- Keeps dust off the polished tip of a fibre plug's ferrule, and stays with the cord when it is off.
- Datum: the ferrule's tip; distances run backward along the plug.
- Ferrule: 2.499 mm across, with a chamfer from 1.9 mm at the tip to full size at 0.5 mm. Nothing may touch the tip's face.
- Round the ferrule is a 4.8 mm bore, open at 1.9 mm and closed at 7.3 mm.
- Behind the plug, from 49.3 mm, a 2.0 mm cable runs on along the axis. It is the only thing to tie to, and can be threaded before assembly.
- The plug and its clip rise 4.9 mm above the axis in between.
- It comes off by a straight pull with two fingers, many times over.
- Indoors, -10 to +60 °C. 400,000 a year.

Cap and tether are one LDPE moulding, soft enough to grip the ferrule and to flex often.

The barrel is 4.05 mm across, so it enters the 4.8 mm bore, and it covers 5.3 mm of ferrule. Its own bore is 2.6 mm, with three crush ribs that leave a 2.3 mm circle. They yield about 0.1 mm each, which is kinder to tolerances than a full tight bore. A cone seats on the ferrule's chamfer, and the floor lies 1.7 mm ahead of the tip, so the polished face touches nothing. A 4.8 mm head gives the fingers an edge.

The strap, 2.2 x 0.9 mm, arches 21 mm above the axis, well over the clip, and comes down to an eye on the cable. The eye's 2.6 mm hole slides along the 2.0 mm cable as the cap is drawn off.

The strap lies in the mould's parting. One short pin forms the bore and another the eye.

The part in CadQuery (millimetres):

```python
"""Dust cap.

The origin is the middle of the cap's closed face, 3.2 mm ahead of the ferrule's tip; z runs back along the plug, and y up to the arch.
Only CATCH_Z, TIP_Z and CAP_Z count from elsewhere: a point on the axis 2.3 mm behind the tip.
"""

from math import cos, radians, sin, tan
import cadquery as cq

CATCH_Z = 5
FERRULE_D = 2.499
TIP_D = 1.9
TIP_L = 0.5
TIP_Z = CATCH_Z - 7.3  # the ferrule's tip
CAP_Z, CAP_D, HEAD_D, HEAD_L, HEAD_EDGE = -5.5, 4.05, 4.8, 1.8, 0.4
CAP_L = 8.5
CAP_BORE = 2.6
CAP_RELIEF = 2.1
CAP_FLOOR = 1.5
CAP_RIBS, CAP_RIB_D, CAP_RIB_L, CAP_GRIP = 3, 0.8, 3.5, 2.3  # crush ribs, and the circle that they leave
STRAP_W = 2.2
STRAP_T = 0.9
EYE_W, EYE_L, EYE_SLOPE = 4.2, 5.4, 52
ARCH_Z, ARCH_H, ARCH_R = 25.5, 21, 38  # the tether is moulded in its arch
EYE_Z = ARCH_Z + ARCH_R * sin(radians(EYE_SLOPE)) + (ARCH_H - ARCH_R * (1 - cos(radians(EYE_SLOPE)))) / tan(radians(EYE_SLOPE))
EYE_PLANE = cq.Plane(origin=(0, 0, EYE_Z), xDir=(1, 0, 0), normal=(0, cos(radians(EYE_SLOPE)), sin(radians(EYE_SLOPE))))


def turned(profile):
    """The solid of a (diameter, z) outline about z."""
    return (
        cq.Workplane("XZ")
        .polyline([(d / 2, z) for d, z in profile])
        .close()
        .revolve(360, (0, 0), (0, 1))
    )


def cap_core():
    """The bore, which grips the ferrule by its ribs and seats on its chamfer, clear of the polished tip"""
    seat = TIP_Z + TIP_L - CAP_Z
    cone = [(d, seat - TIP_L * (FERRULE_D - d) / (FERRULE_D - TIP_D)) for d in (CAP_RELIEF, CAP_BORE)]
    ribs = (
        cq.Workplane("XY", origin=(0, 0, cone[0][1]))
        .polarArray((CAP_GRIP + CAP_RIB_D) / 2, 90, 360, CAP_RIBS)
        .circle(CAP_RIB_D / 2)
        .extrude(CAP_RIB_L)
    )
    return turned([(0, CAP_FLOOR), (CAP_RELIEF, CAP_FLOOR), *cone, (CAP_BORE, CAP_L), (0, CAP_L)]).cut(ribs)


def eye_core():
    """The eye's hole, which lies along the cable."""
    return cq.Workplane("XY", origin=(0, 0, EYE_Z)).circle(CAP_BORE / 2).extrude(EYE_L / 2, both=True)


def arch_point(angle):
    """The (y, z) point of the arch's fall at an angle."""
    return ARCH_H - ARCH_R + ARCH_R * cos(radians(angle)), ARCH_Z + ARCH_R * sin(radians(angle))


cap = turned([(0, 0), (HEAD_D, 0), (HEAD_D, HEAD_L), (CAP_D, HEAD_L), (CAP_D, CAP_L), (0, CAP_L)])
cap = cap.faces("<Z").edges().fillet(HEAD_EDGE)

# tether: up from the head, over the plug and down to the cable
arch = (
    cq.Workplane("YZ")
    .moveTo(0, EYE_Z)
    .lineTo(*arch_point(EYE_SLOPE))
    .threePointArc(arch_point(EYE_SLOPE / 2), (ARCH_H, ARCH_Z))
    .tangentArcPoint((HEAD_D / 2 - STRAP_T, HEAD_L / 2), relative=False)
)
strap = (
    cq.Workplane(cq.Plane(origin=(0, 0, EYE_Z), xDir=(1, 0, 0), normal=EYE_PLANE.yDir))
    .placeSketch(cq.Sketch().rect(STRAP_W, STRAP_T).vertices().fillet(0.3))
    .sweep(arch)
)
eye = cq.Workplane(EYE_PLANE).ellipse(EYE_W / 2, EYE_L / 2).extrude(STRAP_T / 2, both=True)

result = cap.union(strap).union(eye).cut(cap_core()).cut(eye_core())
```
